- Job: hold the rotary seal that keeps grease in a robot's base reducer.
- Datum: the reducer's mounting face, z toward its output.
- Reducer case: flange 228 mm across, up to z = 22; above it a 180 mm spigot up to z = 38.
- Output: 150 mm shaft in the middle, turning against the case.
- Lip seal: 150 x 180 x 12 mm, pressed in beyond the spigot.
- A 2 mm O-ring, 180 mm inside, seals against the flange.
- Eight M8 x 55 screws of class 12.9 on a 206 mm circle, the first at 22.5°, hold the case. Their threads start at z = 0 and need at least 12 mm.
- The fixed base, 116 mm in radius at its top, begins at z = 51 and must not be touched; stop posts pass outside radius 145 mm.
- With the ring fitted, a zero mark must be readable at the edge of the end face, opposite the base's own tick at 0°.
- 300 needed yearly.

The length follows from the stack: 16 mm over the case's spigot to centre the ring, plus 12 mm for the lip seal, makes 28 mm. It ends at z = 50, 1 mm short of the fixed base.

One plain 180 mm bore does both jobs, so the seal runs true to the case. A recess at its mouth, 2.6 mm wide and 1.6 mm deep, squeezes the O-ring against the flange.

The ring has no screws of its own. The reducer's M8 screws pass through it and clamp it. Their heads sit at z = 41, which leaves 14 mm of thread, and the 8 mm heads stay 1 mm below the end face. The counterbores leave 5.5 mm of wall to the bore and 3.5 mm to the rim.

It is round, so it is turned from tube and then drilled. The tube is steel S355, since aluminium 6061-T6 is too soft for the job: at 37 N m each M8 screw pulls about 23 kN, and its 13 mm head bears on only 69 mm² round the 9 mm hole. That is about 330 MPa, and the alloy yields near 275 MPa, so the screws would sink in and lose their grip. S355 takes well over 400 MPa under a head. In steel the ring weighs 3.2 kg, 2.1 kg more than in aluminium. Its rim and end face are painted against rust; the foot and the heads' seats stay bare, since paint would creep under the clamp load, and so does the bore, since paint would spoil its fit on the case and the seal.

The zero tick is engraved on the end face between two screws and carried on along the rim, 10 mm long and 0.5 mm deep, at the same angle. On the end face alone it can't be read once the ring is fitted: the base covers that face at 1 mm distance, and only a notch 0.5 mm high shows in the rim's chamfer.

The part in FreeCAD (millimetres):

```python
"""J1 seal ring, of steel S355 to bear the pressure under the screws' heads."""

import math
import FreeCAD as App
import Part
from FreeCAD import Vector

CLEARANCE = {3: 3.4, 4: 4.5, 5: 5.5, 6: 6.6, 8: 9, 10: 11}
COUNTERBORE = {3: 6.5, 4: 8, 5: 10, 6: 11, 8: 15, 10: 18}
LEAD = 0.5  # lead-in chamfer of seats, spigots and turned edges
CORD_GROOVE = (2.6, 1.6)
TICK = 0.5  # depth of an engraved tick


def polar(radius, angle):
    return radius * math.cos(math.radians(angle)), radius * math.sin(math.radians(angle))


def circle(d, count, start=0):
    return [polar(d / 2, start + k * 360 / count) for k in range(count)]


RING_L = 28  # length of the seal ring, which the case screws clamp
FLANGE_D, FLANGE_T, BODY_D = 228, 22, 180
CASE_POINTS, CASE_D, CASE_GRIP = circle(206, 8, 22.5), 8, 41
J1_RING_TICK = (App.Placement(Vector(0, 0, FLANGE_T + RING_L), App.Rotation()), 104, 116)
J1_RIM_TICK = (App.Placement(Vector(FLANGE_D / 2, 0, FLANGE_T + RING_L), App.Rotation(Vector(0, 1, 0), 90)), -2, 10)  # carries it on along the rim, where the base doesn't hide it


def stadium(start, stop, radius, z):
    return Part.Wire([
        Part.LineSegment(Vector(start, -radius, z), Vector(stop, -radius, z)).toShape(),
        Part.Arc(Vector(stop, -radius, z), Vector(stop + radius, 0, z), Vector(stop, radius, z)).toShape(),
        Part.LineSegment(Vector(stop, radius, z), Vector(start, radius, z)).toShape(),
        Part.Arc(Vector(start, radius, z), Vector(start - radius, 0, z), Vector(start, -radius, z)).toShape(),
    ])


def eased(profile):
    """A turned profile, given anticlockwise as (r, z), with a lead-in chamfer at each square outside corner."""
    points = [Vector(r, 0, z) for r, z in profile]
    out = []
    for before, here, after in zip([points[-1], *points], points, [*points[1:], points[0]]):
        a, b = here - before, after - here
        outside = a.cross(b).y < -0.95 * a.Length * b.Length
        if outside and min(a.Length, b.Length) > 2 * LEAD:
            out += [here - a * (LEAD / a.Length), here + b * (LEAD / b.Length)]
        else:
            out.append(here)
    return out


def clear(points, d, grip, sunk):
    """The clearance holes of a pattern, with counterbores that rise by sunk above the heads' seats."""
    holes = []
    for x, y in points:
        holes.append(Part.makeCylinder(CLEARANCE[d] / 2, grip + 2, Vector(x, y, -1)))
        holes.append(Part.makeCylinder(COUNTERBORE[d] / 2, sunk, Vector(x, y, grip)))
    return holes


def engrave(placement, start, stop):
    """An engraved line along the placement's X."""
    wide = TICK + 0.12
    outside = 0.1  # from 0.1 outside, to cut a round rim cleanly too
    bottom = stadium(start, stop, wide - (TICK + outside), -TICK)
    top = stadium(start, stop, wide, outside)
    return Part.makeLoft([bottom, top], True, True).transformed(placement.toMatrix())


def seal_ring_profile():
    """An O-ring in its mouth seals it to the reducer's case."""
    r, foot, top = BODY_D / 2, FLANGE_T, FLANGE_T + RING_L
    wide, floor = r + CORD_GROOVE[0], foot + CORD_GROOVE[1]
    return eased([(r, floor), (wide, floor), (wide, foot), (FLANGE_D / 2, foot), (FLANGE_D / 2, top), (r, top)])


profile = seal_ring_profile()
face = Part.Face(Part.makePolygon([*profile, profile[0]]))
ring = face.revolve(Vector(0, 0, 0), Vector(0, 0, 1), 360)
ring = ring.cut(clear(CASE_POINTS, CASE_D, CASE_GRIP, sunk=12))
for tick in (J1_RING_TICK, J1_RIM_TICK):
    ring = ring.cut(engrave(*tick))

result = ring
Part.show(result)
```
